The cable chain along the gantry is towed by a steel plate that travels with the carriage. At one end of the run the chain's loop comes right under this plate and can sway backward. Something must hang from the plate and keep it in line.

Measure from the chain's middle and the plate's underside. The chain is 165 mm wide. The plate is 7.94 mm thick; behind the chain it tapers to a tongue whose rear edge is 56 mm wide and lies 143 mm from the middle, with a centred 10 mm hole 115 mm from the middle. Cover at least the upper 200 mm of the loop. A tray's rim passes 378 mm below. Don't touch a chain that runs straight. The loop pushes with up to 100 N, and the piece itself shouldn't bend by more than 1 mm. Forty a year.

This is a short cantilever beside a moving plastic chain, so I want a smooth flat face and no loose fasteners. A length of box section, 40 × 40 × 4 mm, welded under the tongue gives both.

Centred on the plate's hole, which then vents the tube, its face stands 115 − 20 − 82.5 = 12.5 mm behind the chain, clear of a straight run but close enough to catch a swaying loop. The tongue stands out at least 8 mm beside and behind it for the weld.

At 235 mm long it covers the upper part of the loop and ends 143 mm above the tray's rim. With 100 N at the lower end the stress is 100 × 235 / 6,050 = 4 MPa, and the tube bends less than 0.1 mm. The 4 mm corner radii won't cut into the chain's links. Mild steel tube is sawn square at both ends and deburred, since the lower end stays open beside the chain and within reach of hands. It needs no other work before welding.

CAD program (FreeCAD, mm):

```python
"""Driver guard. Its free lower end is z = 0; its upper end, z = 235, is welded under the plate, with its axis 115 behind the chain's middle."""

import FreeCAD as App
import Part
from FreeCAD import Vector

DRIVER_POST = 40
DRIVER_GUARD_L = 235


def box_section(width, height, wall, radius, length):
    outer = Part.makeBox(width, height, length, Vector(-width / 2, -height / 2, 0))
    corners = [e for e in outer.Edges if abs(e.CenterOfMass.z - length / 2) < 1e-6]
    outer = outer.makeFillet(radius, corners)
    inner = Part.makeBox(
        width - 2 * wall,
        height - 2 * wall,
        length,
        Vector(wall - width / 2, wall - height / 2, 0),
    )
    return outer.cut(inner)


DRIVER_SECTION = (DRIVER_POST, DRIVER_POST, 4, 4)
length = DRIVER_GUARD_L
section = DRIVER_SECTION

result = box_section(*section, length)
Part.show(result)
```
